- A drone's plug-in arm carries its own electrical connector, which mates blind inside a metal tube. This part holds the fixed half and lets it shift slightly to find its partner.
- Tube: 20 mm bore, with a step down to 19 mm at 51 mm from the mouth.
- Connector: round body, 15.9 mm across, with an 18 mm flange 1 mm thick on the mating side.
- The arm's spigot reaches 42 mm into the tube, so part and flange share 9 mm of length.
- A separate screw stops the connector from turning or sliding out.
- Surroundings: damp air, constant vibration, repeated plugging.
- Quantity: 400 a year.

The connector needs a soft seat that centres it and still gives way sideways, so the part is a plain ring of EPDM. It is cut from extruded tube, which needs no mould.

The bore is 16 mm, leaving a thin film for adhesive on the connector. The outside is 20.5 mm, half a millimetre over the tube's bore, so the ring stays put by its own squeeze. In place, the rubber is about 2 mm thick all round, and that is what lets the connector shift.

A length of 7 mm plus the 1 mm flange leaves 1 mm before the arm's spigot, which therefore never pushes on the connector. The screw takes the plugging force, so the ring needs no lip.

The part in FreeCAD (millimetres):

```python
"""Socket sleeve."""

import FreeCAD as App
import Part
from FreeCAD import Vector

SOCKET_D = 16
SLEEVE_D = 20.5
SLEEVE_L = 7

sleeve = Part.makeCylinder(SLEEVE_D / 2, SLEEVE_L)
bore = Part.makeCylinder(SOCKET_D / 2, SLEEVE_L)

result = sleeve.cut(bore)
Part.show(result)
```
